Between a toothed belt and a strain-wave gear in a robot joint runs a short shaft, at up to 3,550 rpm. With the gear's input face as zero and the gear on the plus side, two sealed bearings of 8 × 19 × 6 mm lie at −7 to −1 and 0 to 6 mm, with a loose spacer between them; the gear's wave generator, bored 8 mm, occupies 7 to 21 mm, and an aluminium pulley, bored 8 mm and 12.1 mm long, starts at −7 mm and points away from the gear. Both hubs have keyways for 2 × 2 × 8 mm keys, peak torque is 1.1 N m, the belt pulls with up to 180 N at −13.3 mm, and the yearly need is 4,800.

Bearings and hubs all have an 8 mm bore, so the shaft is 8 mm from end to end, 40.1 mm long, with a single collar. The collar is 10.4 mm across and lies from 6 to 7 mm. The inner bearing is pressed against one side of it and the wave generator stops against the other. Both bearings and the pulley go on from the belt's end.

The belt overhangs the outer bearing's centre by 9.3 mm. Bending there is 180 × 9.3 / 50 = 33 MPa, which is low for 42CrMo4. I choose that steel for the small keyseats and the ground journals. After turning, the journals are ground to k5, so the inner rings sit tight and can't creep.

Each end has a keyseat 2 mm wide, 8 mm long and 1.2 mm deep, starting 1.5 mm from the end. Both lie on the same side, so they can be milled without turning the shaft. Chamfers of 0.5 mm lead the bearings on.

The model, in OpenSCAD:

```openscad
// Input shaft.

$fn = 96;

STOCK = 2;
wave_z = [7, 14, 21];
key_l = 8;
belt_w = 9;
bore = 8;  // of the input bearing
SMALL_PRESS = 0.004;
KEY = [2, 1.2];  // DIN 6885 A: the key's side, and its depth in the shaft
KEY_INSET = 1.5;
CAP_SEAT = 7;
PULLEY_HUB = 0.5;
PULLEY_FLANGE = 1;
BELT_PLAY = 0.6;
LEAD_IN = 0.5;

pulley_length = PULLEY_HUB + 2 * PULLEY_FLANGE + belt_w + BELT_PLAY;
r = (bore + SMALL_PRESS) / 2;
collar = wave_z[0];
end = wave_z[2];
start = -CAP_SEAT - pulley_length;

module window(width, height, r, depth) {
    linear_extrude(depth + STOCK + 1)
        offset(r = r) offset(delta = -r)
            square([width, height], center = true);
}

// Near the end of a shaft; that end lies at z = 0 and looks up.
module keyseat() {
    side = KEY[0];
    depth = KEY[1];
    translate([bore / 2 - depth, 0, -KEY_INSET - key_l / 2])
        rotate([0, 90, 0])
            window(key_l, side, side / 2 - 0.02, depth);
}

// From the pulley's end to the wave generator's; z = 0 is the reducer's input face.
module shaft_profile() {
    polygon([
        [0, start],
        [r - LEAD_IN, start],
        [r, start + LEAD_IN],
        [r, collar - 1],
        [r + 1.2, collar - 1],
        [r + 1.2, collar],
        [r, collar],
        [r, end - LEAD_IN],
        [r - LEAD_IN, end],
        [0, end]
    ]);
}

// Under the wave generator, and under the pulley.
module shaft_keyseats() {
    translate([0, 0, end]) keyseat();
    translate([0, 0, start]) rotate([180, 0, 0]) keyseat();
}

difference() {
    rotate_extrude() shaft_profile();
    shaft_keyseats();
}
```
